An upright 100 wide stands on the aluminium deck of a benchtop machine. This part ties it to the deck from inside. Datum: the upright's inner face at deck level, on its centre line; x along the face, y inward, z up.

- The upright's M6 bolts arrive at x ±34.5, z 13 and 45, and reach 10 past its face.
- The deck is 12 thick, with M6 threads at x -41, 0 and 41, y 27.
- The machine's moving table passes at y 45 and beyond.
- A side force of 70 N acts on the upright 308 above the deck, either way.
- The upright must stand square to the deck.
- Indoors, with oil drips.
- Needed: 400 a year.

An L-shaped block does the job: a wall against the upright and a toe on the deck. It is milled from 6061-T6 bar, because the two seating faces must be square, and then anodised.

The side force makes 70 × 0.308 = 21.6 N m. When the upright leans inward, the foot tips about the toe's end at 36 mm, only 9 mm past the deck bolts. They then share 2,400 N, or 800 N each, which M6 screws hold easily. The toe stays 9 mm clear of the table.

The wall is 15 mm thick and 54 mm high. The upper threads go right through it. The lower pair are blind, 12 mm deep, because the toe lies behind them.

The toe is 18 mm high with heads sunk 6 mm. M6 x 20 screws then take 8 mm of thread in the deck without coming out below.

The model, in FreeCAD:

```python
"""Column foot."""

import FreeCAD as App
import Part
from FreeCAD import Vector

PITCH = {3: 0.5, 4: 0.7, 5: 0.8, 6: 1.0, 8: 1.25}  # ISO 261, coarse
CLEAR = {3: 3.4, 4: 4.5, 5: 5.5, 6: 6.6, 8: 9.0}  # ISO 273, medium
COUNTERBORE = {3: 6.2, 4: 7.6, 5: 9.5, 6: 11.0}


def grid(us, vs):
    return [(u, v) for u in us for v in vs]


def both(half, middle=0):
    return (middle - half, middle + half)


COLUMN_W = 100
COLUMN_BOLTS = grid(both(34.5), (13, 45))
ANGLE_T, ANGLE_H, TOE_W, TOE_H = 15, 54, 36, 18
TOE_BOLTS = grid((-41, 0, 41), (27,))
WAYS = {
    "+X": Vector(1, 0, 0), "-X": Vector(-1, 0, 0),
    "+Y": Vector(0, 1, 0), "-Y": Vector(0, -1, 0),
    "+Z": Vector(0, 0, 1), "-Z": Vector(0, 0, -1),
}


def point(axis, level, at):
    """A point at a level along an axis; at gives the other two coordinates in the order x, y, z."""
    k = "XYZ".index(axis)
    return Vector(*at[:k], level, *at[k:])


def prism(axis, span, corners):
    points = [point(axis, span[0], corner) for corner in corners]
    outline = Part.Face(Part.makePolygon(points + points[:1]))
    return outline.extrude(WAYS["+" + axis] * (span[1] - span[0]))


def hole(shape, axis, span, d, at=((0, 0),)):
    for spot in at:
        shape = shape.cut(Part.makeCylinder(d / 2, span[1] - span[0], point(axis, span[0], spot), WAYS["+" + axis]))
    return shape


def drill(shape, way, level, pattern, d, depth):
    """Drills into the face that looks that way."""
    for at in pattern:
        shape = shape.cut(Part.makeCylinder(d / 2, depth, point(way[1], level, at), WAYS[way] * -1))
    return shape


def tap(shape, way, level, pattern, m, depth):
    """A blind thread, with the tap drill running two pitches further."""
    shape = drill(shape, way, level, pattern, m, depth)
    return drill(shape, way, level, pattern, m - PITCH[m], depth + 2 * PITCH[m])


def counterbore(shape, way, level, pattern, m, depth, head):
    shape = drill(shape, way, level, pattern, CLEAR[m], depth)
    return drill(shape, way, level, pattern, COUNTERBORE[m], head)


foot = prism("X", both(COLUMN_W / 2), [(0, 0), (TOE_W, 0), (TOE_W, TOE_H), (ANGLE_T, TOE_H), (ANGLE_T, ANGLE_H), (0, ANGLE_H)])
foot = tap(foot, "-Y", 0, COLUMN_BOLTS[::2], 6, 12)
foot = hole(foot, "Y", (0, ANGLE_T), 6, COLUMN_BOLTS[1::2])
foot = counterbore(foot, "+Z", TOE_H, TOE_BOLTS, 6, TOE_H, 6)

result = foot
Part.show(result)
```
